Each finished coil needs an outer cover that insulates it and binds a connection bar to its turns. The yearly need is 30,000.

From the coil's axis, the turns reach 27.5 mm at the sides and 28.9 mm at the back, with corners of 16.5 mm radius. At the front, the taped leg of a copper bar runs down over the turns. It is 20.5 mm wide and its face is 32.7 mm out. Flanges close the coil above and below, 81.4 mm apart.

Two bars, 20 mm wide and 2.5 mm thick, leave through the front, centred 38.45 mm above and below mid-height; the upper one bends into the leg with a 2.5 mm inside radius. A cable can pull that bar outwards with 135 N. The next coil's axis is 60.5 mm away and a 0.5 mm barrier stands between the two, so stay within 29.5 mm at the sides. Expect 130 °C, and resin impregnation afterwards.

The cover has to follow a coil with a hump at the front, so I use a cloth and not a moulded shell. Self-adhesive glass cloth, 0.5 mm thick, stands 130 °C and soaks up the resin that will bond the bar's leg to the turns. That bond takes much of the 135 N pull and has to be tested.

The cloth is cut to the full 81.4 mm between the flanges and drawn tight round the coil. Over the leg it forms a flat nose, with slopes of 30° running back to the sides. There it reaches 28 mm from the axis, which leaves about 4.5 mm between neighbouring coils for the barrier and air.

Its ends overlap by 12 mm at the back, away from the bars. Two notches at the front, 20.5 mm wide, let the bars out. The upper is 6 mm high to clear the bend, and the lower 3.75 mm.

CAD program (OpenSCAD, mm):

```openscad
// Coil wrap. Glass cloth drawn tight round the turns and the upper terminal's leg, notched for the roots.

$fn = 96;

TAB_W = 20;
TAB_T = 2.5;
TAB_BEND = 2.5;
TAPE_T = 0.25;
ROOT_T = 1;
WRAP_T = 0.5;
WRAP_LAP = 12;
WRAP_SLOPE = 30;
NOSE_R = 1.5;
PAPER_T = 0.1;
COIL_H = 81.4;
// the former of the turns
TUBE_REAR = 20.4;
TUBE_Y = 38;
TUBE_R = 8;
POCKET_X = 18.2;
WIRE_T = 4;
ENAMEL = 0.08;
LAYER = WIRE_T + 2 * (ENAMEL + PAPER_T);
INNER_R = TUBE_R + ENAMEL + WIRE_T / 2;
OUTER_R = INNER_R + LAYER;
WRAP_R = OUTER_R + WIRE_T / 2 + ENAMEL;
BARE = TAPE_T + ENAMEL; // each stripped end lies so much nearer to its leg than the turns do
// centres of the corners
REAR_C = TUBE_REAR - TUBE_R;
SIDE_C = TUBE_Y / 2 - TUBE_R;
FRONT_C = POCKET_X + TAB_T + 2 * TAPE_T - TUBE_R;
FINISH_X = FRONT_C + OUTER_R + BARE;
TAB_Z = COIL_H / 2 - ROOT_T - TAB_T / 2;
WIRE_Z = TAB_T / 2 + TAB_BEND - TAB_Z; // lower edge of both ends
UPPER_X = FINISH_X + (WIRE_T + TAB_T) / 2;

function reversed(list) = [for (i = [len(list) - 1 : -1 : 0]) list[i]];

// Middle line of a sheet that goes round the turns and laps at the back; front: its corners there, on the +y side.
function lapped(radius, thickness, front) =
    let (
        back = REAR_C + radius + thickness / 2,
        side = SIDE_C + radius + thickness / 2,
        lap = back + thickness + 0.05
    )
    concat(
        [[back, -WRAP_LAP / 2], [back, side]],
        front,
        [for (p = reversed(front)) [p.x, -p.y]],
        [[lap, -side], [lap, WRAP_LAP / 2]]
    );

WRAP_MID = WRAP_R + WRAP_T / 2;
SHOULDER_X = FRONT_C + BARE + WRAP_MID * tan((90 - WRAP_SLOPE) / 2);
NOSE_X = UPPER_X + TAB_T / 2 + TAPE_T + WRAP_T / 2;
NOSE_Y = SIDE_C + WRAP_MID - (NOSE_X - SHOULDER_X) / tan(WRAP_SLOPE);
WRAP_LINE = lapped(WRAP_R, WRAP_T, [[-SHOULDER_X, SIDE_C + WRAP_MID], [-NOSE_X, NOSE_Y]]);
WRAP_RADII = [WRAP_R, WRAP_R, NOSE_R, NOSE_R, WRAP_R, WRAP_R];
NOTCH_W = TAB_W + 2 * TAPE_T;
NOTCH_Z = [TAB_T / 2 + TAPE_T - TAB_Z, -WIRE_Z]; // the wrap's edges at the lower and the upper terminal

// Arc round the corner b of the line a-b-c; middle: radius of the line itself, radius: that of the arc.
function bend(a, b, c, middle, radius) =
    let (
        u = (b - a) / norm(b - a),
        v = (c - b) / norm(c - b),
        centre = b + (v - u) * middle / cross(u, v),
        start = atan2(-u.x, u.y),
        turn = atan2(cross(u, v), u * v),
        steps = ceil($fn * turn / 360)
    )
    [for (i = [0 : steps])
        let (angle = start + turn * i / steps)
        centre + radius * [cos(angle), sin(angle)]];

// One face of the sheet, shifted outwards from its middle line.
function face(line, thickness, radii, shift) = [
    line[0] + [shift, 0],
    for (i = [0 : len(radii) - 1])
        let (middle = radii[i] + thickness / 2)
        each bend(line[i], line[i + 1], line[i + 2], middle, middle + shift),
    line[len(line) - 1] + [shift, 0]
];

// Closed outline of a sheet along a counterclockwise line whose ends both run along +y; radii: inside its corners.
module section(line, thickness, radii) {
    polygon(concat(
        face(line, thickness, radii, thickness / 2),
        reversed(face(line, thickness, radii, -thickness / 2))
    ));
}

module wrap() {
    difference() {
        translate([0, 0, -COIL_H / 2])
            linear_extrude(height = COIL_H)
                section(WRAP_LINE, WRAP_T, WRAP_RADII); // its lap at the back
        for (z = NOTCH_Z)
            translate([-NOSE_X - TAB_W / 2, -NOTCH_W / 2, z < 0 ? z - COIL_H : z])
                cube([TAB_W, NOTCH_W, COIL_H]);
    }
}

wrap();
```
